Each arm of a small quadcopter swings 45° at its root when it strikes something. It must stay put in flight and let go at about 0.26 N m, in both end positions. Design the spring that does this.

- It lies round an 8.1 mm journal, between the link's floor above and the frame's ear below. The two faces are 2.6 mm apart.
- The link's floor is 1.0 mm thick and has two 1.3 mm holes, opposite each other, 5.45 mm from the axis. The spring must turn with the link.
- The ear has pairs of radial notches at right angles to those holes. Each is 0.5 mm deep: a 20° ramp for the first 0.2 mm, then flanks 35° off the axis.
- Free radius round the axis: 7.2 mm.

The joint is greased, and 400,000 are needed a year.

A coil spring and ball wouldn't fit easily in 2.6 mm, so the washer itself is the spring. It is moulded in acetal, which springs back well and slides on ABS with little wear.

The ring is 13.4 mm outside, 8.4 mm inside and 1.4 mm thick. It stands on two pads, which lift it 0.85 mm off the link's floor, and carries a tooth midway between them on each side. So it bends as two short bridges. Pegs of 1.2 mm under the pads enter the floor's holes and turn it with the link.

Seated, the ring is bent 0.25 mm, which takes up play. Climbing the steep flank bends it to 0.5 mm. At an estimated 54 N/mm that is 27 N. On a flank 35° off the axis, 5.45 mm out, it gives 27 x 1.43 x 5.45 = 210 N mm, and friction brings it near the 0.26 N m asked. At the crest it is bent 0.7 mm, still inside the 0.85 mm of room. The torque is to be tested.

The part in build123d (millimetres):

```python
"""Root washer, drawn upside down: z = 0 is the face of the link's floor, and the teeth point up, toward the ear."""

import math
from build123d import *

EAR_Z1 = 31.4
RECESS_Z = 34
ROOT_RING = (13.4, 8.4, 1.4)
PRELOAD, RING_LIFT = 0.25, 0.85  # how far a seated ring is bent, and the room that it has to bend
TOOTH_TOP, TOOTH_FLANK, TOOTH_RISE = 0.4, 35, 0.25
RAMP_RISE = 0.2
PEG_D, PAD_D, PEG_ANGLE = 1.2, 2.1, 135


def polar(r, angle, about=(0, 0)):
    return about[0] + r * math.cos(math.radians(angle)), about[1] + r * math.sin(math.radians(angle))


def slope(angle):
    return math.tan(math.radians(angle))


def flipped(corners):
    return [(-c[0], *c[1:]) for c in reversed(corners)]


def both_sides(corners):
    """The corners of the +x side, and their mirror images."""
    return [*corners, *flipped(corners)]


def bends(corners):
    """Each corner (x, y, radius) of an outline, with the directions into and out of it."""
    spots = [Vector(*c[:2]) for c in corners]
    for k, c in enumerate(corners):
        yield spots[k], (spots[k] - spots[k - 1]).normalized(), (spots[(k + 1) % len(spots)] - spots[k]).normalized(), c[2] if len(c) > 2 else 0


def outline(corners, plane=Plane.XY):
    """A sketch of lines and corner radii."""
    with BuildSketch(plane) as sketch:
        with BuildLine():
            ends = []
            for spot, a, b, r in bends(corners):
                turn = math.acos(max(-1, min(1, a.dot(b))))
                ends.append((spot - a * r * math.tan(turn / 2), spot + b * r * math.tan(turn / 2)))
                if r:
                    ThreePointArc(ends[-1][0], spot + (b - a).normalized() * r * (1 / math.cos(turn / 2) - 1), ends[-1][1])
            for before, after in zip(ends, ends[1:] + ends[:1]):
                if (before[1] - after[0]).length > 1e-6:
                    Line(before[1], after[0])
        make_face()
    return sketch.sketch


def prism(corners, z0, z1, taper=0, plane=Plane.XY):
    """An outline at z0 extruded to z1, narrowing by the taper."""
    way = plane.z_dir * math.copysign(1, z1 - z0)
    with BuildPart() as part:
        extrude(outline(corners, plane.offset(z0)), abs(z1 - z0), dir=way)
        if taper:
            draft([f for f in part.faces() if abs(f.normal_at().dot(way)) < 0.01], Plane(plane.offset(z0).origin, z_dir=way), taper)
    return part.part


def posts(spots, d, z0, z1, taper=0, plane=Plane.XY, mode=Mode.ADD):
    """Round bosses of diameter d at z0, narrowing toward z1."""
    height, foot = abs(z1 - z0), (Align.CENTER, Align.CENTER, Align.MIN)
    with Locations(*[Plane(plane.from_local_coords((*s[:2], z0)), plane.x_dir, plane.z_dir * (z1 - z0)) for s in spots]):
        if taper:
            Cone(d / 2, d / 2 - height * slope(taper), height, align=foot, mode=mode)
        else:
            Cylinder(d / 2, height, align=foot, mode=mode)


def holes(spots, d, z0, z1, taper=0, plane=Plane.XY):
    posts(spots, d, z0, z1, taper, plane, Mode.SUBTRACT)


def track_r(ring):
    return (ring[0] + ring[1]) / 4


def radial(section, at, angle, r0, r1):
    """A section (across, z) drawn out along a radius."""
    return prism(section, r0, r1, plane=Plane((*at, 0), (*polar(1, angle + 90), 0), (*polar(1, angle), 0)))


ring = ROOT_RING
room = RECESS_Z - EAR_Z1

outside, bore, thick = ring
pads, top, tip = [polar(track_r(ring), PEG_ANGLE + half) for half in (0, 180)], RING_LIFT + thick, room + RAMP_RISE + TOOTH_RISE + PRELOAD
tooth = both_sides([(TOOTH_TOP / 2 + (tip - top) * slope(TOOTH_FLANK), top), (TOOTH_TOP / 2, tip)])
with BuildPart() as part:
    posts([(0, 0)], outside, RING_LIFT, top)
    holes([(0, 0)], bore, RING_LIFT, top)
    posts(pads, PAD_D, 0, RING_LIFT)
    posts(pads, PEG_D, 0, -0.9)
    for half in (0, 180):
        add(radial(tooth, (0, 0), PEG_ANGLE - 90 + half, bore / 2 + 0.05, outside / 2 - 0.15))

result = part.part
```
